This panel closes the lower rear of a cleaning robot, between its two side skirts and above a squeegee that lifts and swings.

Heights are from the floor, y from the rear axle, positive aft.
- The surface continues that of the side skirts. On the centreline it lies at y 451 at height 235, 466 at 270, 476 at 305 and 481 at 353, then steps in to an upright neck at 468 from about 371 up. At the sides it curves forward, by some 30 mm at height 353 and nearly 40 mm at the hem.
- The side skirts' edges stand at x ±320.
- The floor plate's underside is at 420. Two brackets, 30 mm wide and reaching down to 382, are bonded inside the neck at x ±150.
- Links and hoses sweep a window within x ±280, up to height 355. Elsewhere the raised squeegee needs everything below 235.
- Splashes, knocks from shoes and trolleys. 200 a year; injection tooling is not affordable.

A shallow curved panel at 200 a year suits vacuum forming: one cheap mould, then a router cuts the edges. ABS takes knocks and bonds well to the brackets. The wall is 4 mm.

Seen from behind, every face looks aft, including the step from the belly at 481 in to the neck at 468. The panel therefore lifts straight off its mould.

It spans x ±318, which leaves a 2 mm seam to each side skirt, and it ends at height 418, 2 mm below the floor plate. The hem is at 235. The opening is 570 mm wide and reaches up to 360, with 10 mm radii in its upper corners so that cracks do not start there. It clears the swept window by 5 mm at the edges and 3 mm in the corners. An opening only as wide and high as the window, with 40 mm radii, would be too tight: the radii would stand up to 17 mm into the window's corners, and the straight edges would leave links and hoses no clearance.

What remains is a bridge 58 mm high with a 33 mm leg at each end. The bridge includes the upright neck, where the brackets find a nearly flat face to bond to.

The part in CadQuery (millimetres):

```python
"""Tail skirt."""

import math
import cadquery as cq

SKIRT_ROWS = (
    (140, 388, -752, 372, 4.8, 5.0), (166, 408, -785, 402, 4.9, 5.1), (197, 425, -813, 428, 5.0, 5.2),
    (232, 438, -836, 450, 5.0, 5.4), (270, 446, -854, 466, 5.0, 5.6), (305, 451, -865, 476, 5.0, 5.8),
    (333, 452, -871, 481, 5.0, 5.9), (353, 451, -872, 481, 5.0, 6.0), (367, 443, -864, 474, 5.0, 6.0),
    (375, 430, -851, 461, 5.0, 6.0), (379, 414, -835, 445, 5.0, 6.0))
NECK_PLAN = (436, -858, 468, 5.0, 6.0)
PLAN_POINTS, CROWN = 40, 0.12
WALL = 4
SEAM = 2
BELT_Z = 420
SHOULDER_X = 320
SLOT_Z = 380
TAIL_Z, TAIL_GAP = 235, (570, 360)  # the hem rises round the tail to clear the raised squeegee as it swings; links and hoses pass through the gap, 5 mm clear of its edges
UP = (0, 0, 1)


def polar(radius, degrees):
    return radius * math.cos(math.radians(degrees)), radius * math.sin(math.radians(degrees))


def circle_of(radius, count, start=0):
    return [polar(radius, start + 360 * k / count) for k in range(count)]


def plan(z, half, nose, tail, front, rear):
    """Points round one level of the body: a full oval with a slight crown on every side."""
    points = []
    for x, y in circle_of(1, PLAN_POINTS, 90):
        n = rear if y > 0 else front
        reach = (1 - CROWN) * (abs(x) ** n + abs(y) ** n) ** (-1 / n) + CROWN
        points.append(cq.Vector(half * reach * x, (nose + tail) / 2 + (tail - nose) / 2 * reach * y, z))
    return points


def loop(points):
    return cq.Wire.assembleEdges([cq.Edge.makeSpline(points, periodic=True, parameters=list(range(len(points) + 1)))])


def plan_loop(z, row, out):
    points = plan(z, *row)
    return loop([p + (points[(k + 1) % PLAN_POINTS] - points[k - 1]).cross(cq.Vector(UP)).normalized() * out for k, p in enumerate(points)])


def lofted(rows, out):
    """The body through the rows, with its surface moved outward by out."""
    levels, wires = [plan(*row) for row in rows], []
    for i, level in enumerate(levels[:-1]):
        ways = [(level[(k + 1) % PLAN_POINTS] - level[k - 1]).cross(levels[i + 1][k] - levels[max(i - 1, 0)][k]).normalized() for k in range(PLAN_POINTS)]
        if i == 0:
            ways = [cq.Vector(w.x, w.y, 0) * (1 / (1 - w.z ** 2)) for w in ways]
        wires.append(loop([p + w * out for p, w in zip(level, ways)]))
    return cq.Solid.makeLoft([*wires, loop([p + cq.Vector(0, 0, out) for p in levels[-1]])])


def skirt(out=0):
    """The belly with its drawn-in neck."""
    start, end = SLOT_Z - 40, BELT_Z + 30 + out
    neck = cq.Solid.extrudeLinear(plan_loop(start, NECK_PLAN, out), [], cq.Vector(0, 0, end - start))
    return cq.Workplane(obj=lofted(SKIRT_ROWS, out)).union(cq.Workplane(obj=neck))


gap = (
    cq.Workplane("XZ", origin=(0, 700, 0))
    .rect(TAIL_GAP[0], 2 * TAIL_GAP[1])
    .extrude(600)
    .edges("|Y")
    .fillet(10)
)

result = (
    cq.Workplane("XY", origin=(0, 400, TAIL_Z))
    .box(2 * (SHOULDER_X - SEAM), 400, BELT_Z - SEAM - TAIL_Z, centered=(True, True, False))
    .cut(gap)
    .intersect(skirt())
    .cut(skirt(-WALL))
)
```
